- End stop for a robot's elbow, standing on the inner arm, 72 mm from the elbow axis on the arm's centre line. Datum: the arm's top face, z = 0.
- It meets either side of a pad under the outer arm: 63 mm wide, from z = 11 to 19. Above that the outer arm's underside sweeps over at z = 19.
- The elbow must turn freely to ±140° and be stopped before ±146.3°, where a cover would touch.
- Peak drive torque: 34 N m. In a runaway the post may yield, but the casting must not.
- The arm is cast aluminium, 49 mm deep, with a solid boss 27 mm across here; its seat can be cut to suit.
- Yearly: 1,200. Indoors, exposed to view and splashes.

The angles set the width. At 146.3° the pad's side is 72 × sin 33.7° − 31.5 = 8.5 mm from the post's centre, so the post must reach further than that. A 15 mm square with 3 mm corners reaches 9.2 mm there and stops the arm at 145.5°.

It stands 15 mm high: 4 mm of overlap with the pad, of which the rounded top edge takes 1 mm, and 4 mm clear of the arm above. The square continues 1.5 mm into the casting, so it can't turn.

The blow is taken by a 14 mm spigot, 24 mm long. An M6 thread in its end only keeps the post in. Peak torque gives 34 / 0.058 = 590 N, 14 mm above the spigot's root: 590 × 14 / 268 = 31 MPa. In 6061-T6 the spigot starts to yield near 5 kN, with about 120 MPa on the casting. Once it yields, the elbow can pass 146.3° and the cover may graze.

The spigot is turned from bar and the square milled.

CAD program (CadQuery, mm):

```python
"""Stop post. The spigot takes the blow; the screw only keeps the post in.

z = 0 is the spigot's root, 1.5 mm below the arm's top face.
"""

import math
import cadquery as cq

PITCH = {3: 0.5, 4: 0.7, 5: 0.8, 6: 1.0}
DRILL_POINT = 140
LEAD_IN = 0.5
FIT = 0.02  # a pilot's clearance, off the shaft
POST_W = 15
POST_R = 3
POST_H = 15
POST_EDGE = 1
POST_SUNK = 1.5
POST_SPIGOT = 14
POST_SPIGOT_L = 24
POST_THREAD = 14


def point_of(d):
    return d / 2 / math.tan(math.radians(DRILL_POINT / 2))


def core_depth(d, depth):
    """How deep the tap drill goes under a blind thread."""
    return depth + 2 * PITCH[d]


def tapped(d, depth):
    """A blind thread with its tap drill, from z = 0 downward."""
    core = d - PITCH[d]
    drilled = core_depth(d, depth)
    return (
        cq.Workplane("XZ")
        .polyline([
            (0, 0),
            (d / 2, 0),
            (d / 2, -depth),
            (core / 2, -depth),
            (core / 2, -drilled),
            (0, -drilled - point_of(core)),
        ])
        .close()
        .revolve(360, (0, 0), (0, 1))
    )


def post_spigot():
    return (
        cq.Workplane("XY")
        .circle((POST_SPIGOT - FIT) / 2)
        .extrude(-POST_SPIGOT_L)
        .faces("<Z").edges().chamfer(LEAD_IN)
    )


post = (
    cq.Workplane("XY")
    .rect(POST_W, POST_W)
    .extrude(POST_H + POST_SUNK)
    .edges("|Z").fillet(POST_R)
    .faces(">Z").edges().fillet(POST_EDGE)
    .union(post_spigot())
    .cut(
        tapped(6, POST_THREAD)
        .rotate((0, 0, 0), (1, 0, 0), 180)
        .translate((0, 0, -POST_SPIGOT_L))
    )
)

result = post
```
